Cables and a display's electronics run inside the upper part of a robot's spine, and this removable cover closes it on the left and on the right, 60 a year. Measured from its foot and the middle of its width, ribs with M4 threads stand behind it at ±70 mm, at heights of 10 and 411 mm, the top plate's underside is at 421 mm, and a rubber strip covers its rear edge, with the spine's corner 92 mm from the middle. Past its front edge turns a round turret, which comes to 89.8 mm from the middle. Stray 254 nm light and disinfectant wipes reach it, and a 50 N push by a hand may bow it but must not leave a dent.

Stray UV-C embrittles bare plastics, so this cover is powder-coated 5052-H32 aluminium sheet.

The sheet is held only along its top and bottom, 401 mm apart. A 50 N push in the middle gives 50 × 401 / 4 = 5,010 Nmm. At 174 mm width and 1.5 mm thickness the stress is 77 MPa, against about 190 MPa yield, so it springs back. At 0.8 mm it would reach 270 MPa and keep the dent.

The width leaves 5 mm to the spine's corner, where the rubber strip's stem goes in, and 2.8 mm to the turret in front. The height is 420.5 mm, so the panel stays 0.5 mm short of the top plate and can be lifted off sideways.

It stays flat, with four 4.5 mm holes that give M4 screws some play on the ribs. The holes lie symmetrically about the middle, so one cut piece serves both sides of the robot.

The part in CadQuery (millimetres):

```python
"""Upper side panel."""

import cadquery as cq

SEAM_GAP = 0.5
DECK_Z = 405
SIDE_L = 179
PANEL_T = 1.5
PANEL_MARGIN = 5
TIERS = (DECK_Z, 817, 1231, 1652)
SIDE_W = SIDE_L - PANEL_MARGIN
SIDE_SCREW_X = 70
PANEL_EDGE = 10
CLEAR = {3: 3.4, 4: 4.5, 5: 5.5, 6: 6.6, 8: 9}

tier = 2
width = SIDE_W
screw_x = SIDE_SCREW_X

height = TIERS[tier + 1] - TIERS[tier]
rows = (PANEL_EDGE, height - PANEL_EDGE)

sheet = (
    cq.Workplane("XY")
    .box(width, PANEL_T, height - SEAM_GAP, centered=(True, False, False))
    .faces("<Y")
    .workplane(origin=(0, 0, 0))
    .pushPoints([(s * screw_x, z) for z in rows for s in (1, -1)])
    .hole(CLEAR[4])
)

result = sheet
```
